This link joins a robot's forearm to its bending wrist and houses the drive between them. Datum: wrist centre, x forward, y along the bend axis, z up.

- Forearm reducer: face at x −205, Ø130, with a Ø68 pilot 4 mm high, twelve M6 on Ø116, one 6 mm dowel on that circle at the top.
- Bend reducer: Ø118 foot at y −42, three pairs of M10 on Ø90, each pair ±15° about lines 120° apart, one line pointing forward.
- Bearing cartridge: face at y 56, Ø44 pilot, four M5 on Ø56 at 45°.
- Drive shaft on the x axis: two 40×68×15 bearings, starting at x −200.4 and −81. Its Ø63 bevel gear enters from the rear. A 45×68×8 shaft seal sits in the same bore, from x −184.4 to −176.4.
- Zero pointer: seat at y 78, M4 at x −197.5, z ±34.
- Tool's cable clips: M6 at x −140 and −120, on pads at z ±56.
- Grease outlet: M10×1 at the front, 25° below the x axis. Zero dimple of the bend: on top, at x 0, y −43.

The wrist body swings ±125° and turns past at y −50 and y 58. Between them it keeps 120 mm from the bend axis up to y −33, 68 mm from there to y 30, and 58 mm beyond. Peak torques are 670 N m about x and 740 about y. Grease inside, grit outside. 300 a year.

Two crossing bores and a mass far out on the arm point to a sand casting in A356, cored and then machined from three sides. The small holes at the top, bottom and front are drilled in a jig.

Both shaft bearings share one Ø68 bore, cut from the flange end so that they line up. It is relieved between them by the core. Past the front bearing's shoulder the way is Ø65, which lets the Ø63 gear through. The barrel is Ø98 at the flange and leaves a wall of about 10 to 15 mm.

The flange is 15 mm thick. Its front is machined round a Ø102 collar, so the screw heads sit flat and clear the barrel. At 12 kN each and 0.15 friction, twelve screws hold 12 × 12 × 0.15 × 58 = 1250 N m, more than the 670 peak. The dowel's slot therefore only sets the angle. That preload takes screws of class 10.9. Under a bare head, on 44 mm², it presses 270 MPa into the flange, and cast A356 yields at about 200. Each screw therefore gets a hardened washer, Ø12 and 1.6 thick, which brings this down to 150 MPa and fits between collar and rim. Over washer and flange, an M6×25 reaches 8.4 mm into the reducer.

The cross knuckle is Ø108, with a Ø180 disc at the reducer side. The disc's face at y −46 and the other end at y 56 leave 4 and 2 mm to the turning wrist body. In front, the Ø108 leaves it 4 mm.

The M10 holes for the bend reducer are 20 mm deep with 17 mm of thread, cut with a bottoming tap. That takes the 16 mm that the screws reach in, and leaves 2.3 mm between two of the holes and the cored gear way. At 23.5 mm deep, with a longer run-out for the tap, these two would end 0.2 mm from it, so a small shift of the core would open them and a flake could fall into the gears.

CAD program (build123d, mm):

```python
"""Wrist neck."""

import functools
import math
from collections import namedtuple
from dataclasses import dataclass
from build123d import *

X, Y, Z = Vector(1, 0, 0), Vector(0, 1, 0), Vector(0, 0, 1)
FOREARM_LENGTH = 1005
UPRIGHT = Plane.XY
ALONG = Plane((0, 0, 0), Y, X)
ACROSS = Plane((0, 0, 0), X, Y)
FAR_SIDE = Plane((0, 0, 0), -X, -Y)
STOCK = 3  # machining allowance on castings
LEAD_IN = 0.8
SLOT_PLAY = 1  # at each end of a dowel's slot
SNUG = 0.01
PITCH = {3: 0.5, 4: 0.7, 5: 0.8, 6: 1, 8: 1.25, 10: 1.5, 12: 1.75, 16: 2, 20: 2.5}
CLEARANCE = {3: 3.4, 4: 4.5, 5: 5.5, 6: 6.6, 8: 9, 10: 11, 12: 13.5, 16: 17.5, 20: 22}
HEAD = {3: (5.5, 2.5), 4: (7, 3), 5: (8.5, 4), 6: (10, 5), 8: (13, 6), 10: (16, 8), 12: (18, 10), 16: (24, 14), 20: (30, 17)}  # ISO 4762: head, key
BEARINGS = {"6001": (12, 28, 8), "6901": (12, 24, 6), "6801": (12, 21, 5), "6803": (17, 26, 5), "6906": (30, 47, 9), "6008": (40, 68, 15),
            "6011": (55, 90, 18), "6813": (65, 85, 10), "6816": (80, 100, 10), "6902": (15, 28, 7), "6905": (25, 42, 9)}
SHIM = 0.5
END_FLOAT = 0.1  # of the drive shaft, between the neck's bearing shoulder and the pilot of the forearm reducer


def evenly(count, first=0):
    return tuple(first + 360 * k / count for k in range(count))


def in_threes(first, *spread):
    """Angles of three equal groups of bolts, as on the output of a cycloidal reducer."""
    return [middle + side * a for middle in evenly(3, first) for a in spread for side in (-1, 1)]


def polar(r, angle):
    return r * math.cos(math.radians(angle)), r * math.sin(math.radians(angle))


def ring(axis, level, circle):
    """The points of a bolt circle about an axis, at a level along it."""
    return [axis.from_local_coords((*polar(circle.d / 2, a), level)) for a in circle.angles]


def on(axis, level):
    return axis.from_local_coords((0, 0, level))


Bolts = namedtuple("Bolts", "m d angles")  # thread or pin, circle, angles
J4_FACE = 800
J4_OUTPUT_D = 130
J4_PILOT_H = 4
J4_OUTPUT_BOLTS = Bolts(6, 116, evenly(12, 15))
J4_PIN = Bolts(6, J4_OUTPUT_BOLTS.d, [90])  # the pilot centres the wrist, the dowel gives its zero and the screws carry the torque
ZERO_Y = 78
ZERO_SPAN = 88
ZERO_PITCH = 68
NECK_BACK, NECK_FLANGE_T, NECK_D, NECK_COLLAR_D = J4_FACE - FOREARM_LENGTH, 15, 98, 102
NECK_BEARINGS = (NECK_BACK + J4_PILOT_H + SHIM + END_FLOAT, -81)
KNUCKLE_D, KNUCKLE_Y, KNUCKLE_DISC_D = 108, (-46, 56), 180
KNUCKLE_STEP, KNUCKLE_BLEND = (63, -23), 8  # the collar between disc and knuckle: radius, y
MITRE_WAY = (65, -60)  # the bore through the bearing shoulder, which the driving mitre gear of J5 passes
J5_CARRIER_D = 118
J5_CARRIER = (42, 108)
J5_CARRIER_BOLTS = Bolts(10, 90, in_threes(180, 15))
FAR_CHEEK_D = 202
CARTRIDGE_BOLTS = Bolts(5, 56, evenly(4, 45))
MITRE_BACK = 34


@dataclass
class Pocket:
    """A machined face or bore: its floor lies at the points and looks along way, and it is clear up to height.
    size is a diameter, or (length, width, corner radius) with the length along x_dir. mouth: where a fitting bore has its lead-in."""
    name: str
    points: list
    way: Vector
    size: object
    height: float
    fit: bool = False
    mouth: float = 0
    x_dir: Vector = X

    def cut(self):
        for point in self.points:
            if isinstance(self.size, tuple):
                with BuildSketch(Plane(point, self.x_dir, self.way)) as face:
                    RectangleRounded(*self.size)
                extrude(face.sketch, self.height, mode=Mode.SUBTRACT)
                continue
            r = self.size / 2
            lead = [(r, self.mouth - LEAD_IN), (r + LEAD_IN, self.mouth)] if self.mouth else []
            top = [(r + LEAD_IN, self.mouth + 0.5), (0, self.mouth + 0.5)] if self.mouth else [(r, self.height), (0, self.height)]
            turn(Plane(point, z_dir=self.way), [(0, 0), (r, 0), *lead, *top], Mode.SUBTRACT)


@dataclass
class BackFace:
    """A machined face that looks away from the spindle, which comes from way: a ring round a collar, clear for a depth behind its point."""
    name: str
    points: list
    way: Vector
    collar: float
    d: float
    depth: float

    def cut(self):
        for point in self.points:
            turn(Plane(point, z_dir=self.way), [(self.collar / 2, 0), (self.d / 2, 0), (self.d / 2, -self.depth), (self.collar / 2, -self.depth)], Mode.SUBTRACT)


@dataclass
class Holes:
    """Holes from the points against way. thread: the tapped length; spot: (diameter, height) of the counterbore above the points."""
    name: str
    points: list
    way: Vector
    d: float
    depth: float
    thread: float = 0
    spot: tuple = None
    reamed: bool = False
    pitch: float = None

    @property
    def lead(self):
        return (self.pitch or PITCH[self.d]) if self.thread else 0

    @property
    def drill(self):
        return round(self.d - self.lead + 0.01, 1)

    def cut(self):
        r, core = self.d / 2, self.drill / 2
        top = [(0, self.spot[1]), (self.spot[0] / 2, self.spot[1]), (self.spot[0] / 2, 0), (r, 0)] if self.spot else [(0, 1), (r, 1)]
        foot = [(r, -self.thread), (core, -self.thread), (core, -self.depth)] if 0 < self.thread < self.depth else [(r, -self.depth)]
        with BuildPart(mode=Mode.PRIVATE) as tool:
            turn(UPRIGHT, [*top, *foot, (0, -self.depth)])
        with Locations(*(Plane(p, z_dir=self.way) for p in self.points)):
            add(tool.part, mode=Mode.SUBTRACT)

    def threads(self):
        return [{"male": False, "d": self.d, "pitch": self.lead, "from": list(Vector(p)), "to": list(Vector(p) - self.way * self.thread)}
                for p in self.points if self.thread]


@dataclass
class DowelSlot:
    """A slot against way, as wide as its dowel (H7). It points at the pilot or dowel that locates the piece, so it sets the angle and nothing else."""
    name: str
    points: list
    way: Vector
    d: float
    depth: float
    toward: Vector

    @property
    def plane(self):
        return Plane(self.points[0], self.toward - self.points[0], self.way)

    def cut(self):
        prism(slot(self.plane.offset(1), (-SLOT_PLAY, 0), (SLOT_PLAY, 0), self.d), -self.way, self.depth + 1, mode=Mode.SUBTRACT)


def tapped(name, points, way, m, length, **more):
    return Holes(name, points, way, m, length + 3 * PITCH[m], length, **more)


def tapped_through(name, points, way, m, length, **more):
    return Holes(name, points, way, m, length, length, **more)


def plain(name, points, way, m, length, sunk=0):
    """Clearance holes for a screw, with a counterbore or spot face of that height."""
    return Holes(name, points, way, CLEARANCE[m], length, spot=(HEAD[m][0] + 1.5, sunk) if sunk else None)


def radial_slot(name, axis, level, pin, way, depth):
    """The slot for the one dowel beside a pilot."""
    return DowelSlot(name, ring(axis, level, pin), way, pin.m, depth, on(axis, level))


def zero_mark(point, way):
    """One of two dimples that face each other across a joint at its zero. They find the motor's turn; its encoder knows the rest."""
    return Holes("zero mark", [Vector(point)], Vector(way), 3, 1.5)


def seat(name, point, way, d, depth, lead=True):
    """A fitting bore with its floor at point."""
    return Pocket(name, [point], way, d, depth + 0.5, fit=True, mouth=depth if lead else 0)


def cut(features):
    for feature in features:
        feature.cut()


def outline(plane, points, radius=0):
    with BuildSketch(plane) as sketch:
        with BuildLine():
            Polyline(*points, close=True)
        make_face()
        if sketch.face().normal_at().Z < 0:
            add(-sketch.face(), mode=Mode.REPLACE)
        if radius:
            fillet(sketch.vertices(), radius)
    return sketch.sketch


def oblong(plane, u, v, radius=0):
    return outline(plane, [(u[0], v[0]), (u[1], v[0]), (u[1], v[1]), (u[0], v[1])], radius)


def slot(plane, start, end, width):
    with BuildSketch(plane) as sketch:
        SlotCenterPoint((Vector(start) + Vector(end)) / 2, end, width)
    return sketch.sketch


def front(x):
    """The plane at x, with sketch axes y and z."""
    return Plane.YZ.offset(x)


def level(z):
    return Plane.XY.offset(z)


def turn(axis, points, mode=Mode.ADD, blends=()):
    """Revolves (radius, level) points about an axis. blends: (index of a point, radius)."""
    with BuildSketch(Plane(axis.origin, axis.x_dir, -axis.y_dir), mode=Mode.PRIVATE) as section:
        Polygon(*points, align=None)
        for k, radius in blends:
            fillet(section.vertices().sort_by_distance(points[k])[0], radius)
    revolve(section.sketch, Axis(axis.origin, axis.z_dir), mode=mode)


def rod(axis, d, start, end, mode=Mode.ADD):
    turn(axis, [(0, start), (d / 2, start), (d / 2, end), (0, end)], mode)


def prism(sketch, way, length, taper=0, mode=Mode.ADD):
    face = sketch.face()
    extrude(face if face.normal_at().dot(way) > 0 else -face, length, taper=taper, mode=mode)


NECK_FLANGE_X = NECK_BACK + NECK_FLANGE_T
NECK_PAD_X = NECK_BACK + NECK_FLANGE_T / 2


@functools.cache
def neck_skin():
    far, near = KNUCKLE_Y
    r, knuckle, rim, (step, step_y) = NECK_D / 2, KNUCKLE_D / 2, KNUCKLE_DISC_D / 2, KNUCKLE_STEP
    with BuildPart() as skin:
        turn(ALONG, [(0, NECK_BACK - STOCK), (J4_OUTPUT_D / 2, NECK_BACK - STOCK), (J4_OUTPUT_D / 2, NECK_FLANGE_X + STOCK),
                     (r, NECK_FLANGE_X + STOCK), (r - 2, -70), (r - 4, 0), (0, 0)], blends=[(3, 3)])
        turn(ACROSS, [(0, far - 16), (knuckle + 1, far - 16), (knuckle, near + STOCK - 1), (0, near + STOCK)])
        fillet(skin.edges(Select.NEW), KNUCKLE_BLEND)
        rod(ACROSS, KNUCKLE_DISC_D - 30, far - 16, far, Mode.SUBTRACT)
        turn(ACROSS, [(0, far - STOCK - 2), (rim, far - STOCK), (rim, far + 8), (step + 1, far + 10), (step, step_y), (0, step_y + 10)],
             blends=[(2, 5), (3, 4), (4, 4)])
        prism(oblong(front(NECK_BACK - STOCK), (42, ZERO_Y + STOCK), (-ZERO_SPAN / 2, ZERO_SPAN / 2), 3), X, NECK_FLANGE_T + 2 * STOCK)
        for way in (Z, -Z):  # pads for a tool's cable clips
            prism(oblong(level(way.Z * 35), (-150, -110), (-13, 13), 6), way, 21, 5)
    return skin.part


def neck_room():
    bore, cored = BEARINGS["6008"][1] / 2, MITRE_WAY[0] / 2 - 2
    with BuildPart() as room:
        turn(ALONG, [(0, NECK_BACK - 10), (cored, NECK_BACK - 10), (cored, -175), (bore + 3, -169), (bore + 3, -92), (cored, -86),
                     (cored, MITRE_WAY[1] - 4), (bore - 1, MITRE_WAY[1] - 1), (bore - 1, -30), (cored, 0), (0, 0)])
        turn(ACROSS, [(0, KNUCKLE_Y[0] - 10), (36, KNUCKLE_Y[0] - 10), (36, MITRE_BACK), (19, MITRE_BACK), (19, KNUCKLE_Y[1] + 10),
                      (0, KNUCKLE_Y[1] + 10)], blends=[(2, 5)])
    return room.part


CARTRIDGE_PILOT = 44
NECK_FEATURES = [
    Pocket("reducer face", [on(ACROSS, KNUCKLE_Y[0])], -Y, FAR_CHEEK_D + 8, STOCK + 3),
    seat("carrier pilot", on(FAR_SIDE, J5_CARRIER[0]), -Y, J5_CARRIER_D, -KNUCKLE_Y[0] - J5_CARRIER[0]),
    Holes("carrier bolts", ring(FAR_SIDE, J5_CARRIER[0], J5_CARRIER_BOLTS), -Y, 10, 20, thread=17),  # a short run-out: two of them end near the cored gear way
    Pocket("cartridge face", [on(ACROSS, KNUCKLE_Y[1])], Y, KNUCKLE_D + 6, STOCK + 1),
    seat("cartridge pilot", on(ACROSS, KNUCKLE_Y[1] + 1), -Y, CARTRIDGE_PILOT, KNUCKLE_Y[1] - MITRE_BACK + 2, lead=False),  # in line with the carrier pilot
    tapped("cartridge screws", ring(ACROSS, KNUCKLE_Y[1], CARTRIDGE_BOLTS), Y, 5, 15),
    Pocket("zero plate pad", [Vector(NECK_PAD_X, ZERO_Y, 0)], Y, (44, ZERO_SPAN + 24, 11), STOCK + 1),
    tapped("zero plate screws", [Vector(NECK_PAD_X, ZERO_Y, z * ZERO_PITCH / 2) for z in (-1, 1)], Y, 4, 8),
    Pocket("flange face", [on(ALONG, NECK_BACK)], -X, 196, STOCK + 1),
    seat("way of the mitre gear", on(ALONG, MITRE_WAY[1]), -X, MITRE_WAY[0], MITRE_WAY[1] - NECK_BACK, lead=False),
    seat("bearing bore", on(ALONG, NECK_BEARINGS[1] + 15), -X, BEARINGS["6008"][1] - SNUG, NECK_BEARINGS[1] + 15 - NECK_BACK),
    BackFace("seat of the screw heads", [on(ALONG, NECK_FLANGE_X)], -X, NECK_COLLAR_D, 196, 6),  # it stays bare of paint
    plain("flange screws", ring(ALONG, NECK_BACK, J4_OUTPUT_BOLTS), -X, 6, NECK_FLANGE_T + 1),  # class 10.9, on hardened washers 12 x 1.6
    radial_slot("flange dowel slot", ALONG, NECK_BACK, J4_PIN, -X, 11),
]
OUTLET_WAY = Vector(1, 0, 0).rotate(Axis.Y, 25)
NECK_OUTLET = tapped_through("grease outlet", [OUTLET_WAY * (KNUCKLE_D / 2 + 1) - Y * 12], OUTLET_WAY, 10, 22, pitch=1)
NECK_JIG = [NECK_OUTLET, zero_mark((0, KNUCKLE_Y[0] + 3, KNUCKLE_DISC_D / 2), Z),
            *(tapped("pad holes", [Vector(x, 0, way.Z * 56) for x in (-140, -120)], way, 6, 10) for way in (Z, -Z))]

with BuildPart() as neck:
    add(neck_skin())
    add(neck_room(), mode=Mode.SUBTRACT)
    cut(NECK_FEATURES + NECK_JIG)

result = neck.part
```
